Three identical small gears pass the drive to a toy robot's right wheel: two ride on a rocker, the third is a fixed idler. That makes 600,000 a year.

All three turn freely on 1.4 mm pins, two of nylon and one of steel. The mating gears have module 0.35 and a 20° pressure angle:

- sun gear, 10 teeth, shift +0.38, centre distance 4.00 mm
- another of these gears, 4.27 mm
- axle gear, 30 teeth, shift −0.38, 7.25 mm

On the rocker the gear runs between a plate and a flange 2.5 mm apart. The idler runs between two pads 2.7 mm apart. The inner face rubs on plate or pad, so nothing may stand out of it.

The gears on the rocker come into mesh while turning. Peak tooth force is 2.9 N.

These gears only pass motion on, so their tooth count does not change the speed. Twelve teeth with a shift of +0.1 fit all three centre distances. The teeth are thinned by 0.05 mm for backlash.

The width is 2.3 mm, which leaves 0.2 mm of play on the rocker and 0.4 at the idler. The bore is 1.48 mm, a running fit on the pins, with a lead-in at each end so that the gear can go on either way.

The part is injection moulded in acetal, which slides well on nylon and steel. Its gate has to sit on a face, and one face rubs. A well 1 mm wide and 0.5 deep, from the bore out along one tooth, keeps the gate's stub below that face. It costs that tooth 0.5 mm of width. With 1.8 mm left, 2.9 N gives about 2.9 / (1.8 × 0.35 × 0.25) = 18 MPa, which acetal bears.

CAD program (CadQuery, mm):

```python
"""Swing gear. Two ride on the rocker, and a third is the idler. The gate's vestige lies in a well, below the face that runs on rocker or pad."""

import math
import cadquery as cq

NOTCH_DRAFT = 3.5  # on the edges of notches, where the mould's halves shut on each other
NOTCH_LEAN = math.tan(math.radians(NOTCH_DRAFT))
LEAD_IN = 0.3
PRESSURE = 20
ROOT_ROOM = 0.1
PLANET = (0.35, 12, 0.1, 0.05)  # module, count, shift, thinned
PLAY = 0.08
VESTIGE = 0.5  # the depth of the well for the gate's vestige
GATE_WELL_W = 1  # the well's width
GEAR_ROOM = 0.35
PLANET_X = (11.7, 14)
STUD_D = 1.4


def toward(origin, distance, angle):
    return origin[0] + distance * math.cos(math.radians(angle)), origin[1] + distance * math.sin(math.radians(angle))


def involute(angle):
    return math.tan(angle) - angle


def tip_r(gear):
    module, count, shift, _ = gear
    return module * (count / 2 + 1 + shift)


def seat(d, z):
    """A bore along z, with a lead-in at each end."""
    r = d / 2
    points = [(0, z[0]), (r + LEAD_IN, z[0]), (r, z[0] + LEAD_IN), (r, z[1] - LEAD_IN), (r + LEAD_IN, z[1]), (0, z[1])]
    return cq.Workplane("XZ").polyline(points).close().revolve(360, (0, 0, 0), (0, 1, 0))


def teeth(gear, z=0):
    """An involute spur gear's outline at the height z, with a tooth on its x axis."""
    module, count, shift, thinned = gear
    angle, pitch = math.radians(PRESSURE), module * count / 2
    base, root, tip = pitch * math.cos(angle), pitch - module * (1 - shift) - ROOT_ROOM, tip_r(gear)

    def half(r):
        thick = math.pi / 2 + 2 * shift * math.tan(angle) - thinned / module
        return math.degrees(thick / count + involute(angle) - involute(math.acos(min(base / r, 1))))

    low = max(base, root + 0.02)
    middle = (low + tip) / 2
    step = 360 / count
    outline = cq.Workplane("XY", origin=(0, 0, z)).moveTo(*toward((0, 0), root, -half(low)))
    for at in (k * step for k in range(count)):
        outline = (
            outline.lineTo(*toward((0, 0), low, at - half(low)))
            .threePointArc(toward((0, 0), middle, at - half(middle)), toward((0, 0), tip, at - half(tip)))
            .threePointArc(toward((0, 0), tip, at), toward((0, 0), tip, at + half(tip)))
            .threePointArc(toward((0, 0), middle, at + half(middle)), toward((0, 0), low, at + half(low)))
            .lineTo(*toward((0, 0), root, at + half(low)))
            .threePointArc(toward((0, 0), root, at + step / 2), toward((0, 0), root, at + step - half(low)))
        )
    return outline.close()


def gate_well():
    """A well from the swing gear's bore out along one tooth."""
    top, bottom = PLANET_X[0] + VESTIGE, PLANET_X[0] - VESTIGE
    narrow = GATE_WELL_W / 2
    wide = narrow + (top - bottom) * NOTCH_LEAN
    return (
        cq.Workplane("YZ")
        .polyline([(-narrow, top), (-wide, bottom), (wide, bottom), (narrow, top)])
        .close()
        .extrude(tip_r(PLANET) + GEAR_ROOM)
    )


gear = (
    teeth(PLANET, PLANET_X[0])
    .extrude(PLANET_X[1] - PLANET_X[0])
    .cut(seat(STUD_D + PLAY, PLANET_X))
    .cut(gate_well())
)

result = gear
```
